A drone's arm folds at a hinge, and this part locks it open, by hand. Datum: the joint's face on the arm's axis, x outward.

The fixed half sends a tongue over the top of the swinging half, to x = 18. From x = 10.6 its back is part of a 10° cone that shrinks from radius 18.5 to 17.2 at the tip; pressing it down locks the joint.

The swinging half is 34 across, with an M34 x 1.5 thread from x = 23 to 46. A greased O-ring at x = 21.5, cord 1.5, stands 34.6 over. Its hinge fork ends at x = 8, and a 3 mm cross pin at x = 51 stands proud of it. The hinge line is at x = 0, 23 below the axis.

Rotor lift closes the joint. A 6 g landing opens it with 12 N m. Mud and dust are normal. Make 300 a year.

A threaded ring can do both jobs: its mouth wedges the tongue down, and backing it off frees the arm. The mouth has the tongue's own 10° cone and meets it at x = 11. That leaves 3 mm to the fork, 1 for tightening and 2 for wear.

The landing's 12 N m acts on the cone at a lever of about 7 mm, so some 1.7 kN. Only the sine of 10° of that, 0.3 kN, pulls at the thread. The wall is just 1.6 mm behind the mouth's chamfer, hence 7075-T6, turned and anodised.

The sleeve is 40 mm across for the hand and 28 long. Behind the cone a plain 34.2 bore squeezes the O-ring by 0.2 mm, or 13%, against shaking loose. The last 13 mm are threaded.

Seven turns move it back 10.5 mm to the cross pin, which stops it. Its mouth is then 3.5 mm clear of the tongue.

The model, in build123d:

```python
"""Lock sleeve, to be knurled outside; the knurl isn't modelled. Its conical mouth, at z = 0, wedges the tongue onto the outer half. z runs outward along the arm's axis, from the brief's x = 11."""

from math import radians, tan
from build123d import *

FOLD_D = 34
TONGUE_L = 18
TONGUE_TIP_R = 17.2
WEDGE = 10
SLEEVE_D, SLEEVE_L, SLEEVE_S, SLEEVE_BORE, SLEEVE_PLAIN = 40, 28, 11, 34.2, 15  # 3 mm of take-up lie between mouth and fork, and the wedge uses 1


def turned(profile):
    """A solid of revolution about z from (radius, z) corners."""
    with BuildPart() as part:
        with BuildSketch(Plane.XZ):
            Polygon(*profile, align=None)
        revolve(axis=Axis.Z)
    return part.part


def wedge_r(s):
    """The cone on which the sleeve draws the tongue down."""
    return TONGUE_TIP_R + (TONGUE_L - s) * tan(radians(WEDGE))


def wedge_s(r):
    return TONGUE_L - (r - TONGUE_TIP_R) / tan(radians(WEDGE))


r, bore, thread = SLEEVE_D / 2, SLEEVE_BORE / 2, FOLD_D / 2

result = turned([(wedge_r(SLEEVE_S), 0), (r - 0.3, 0), (r, 0.3), (r, SLEEVE_L - 1), (r - 1, SLEEVE_L), (thread, SLEEVE_L), (thread, SLEEVE_PLAIN), (bore, SLEEVE_PLAIN), (bore, wedge_s(bore) - SLEEVE_S)])
```
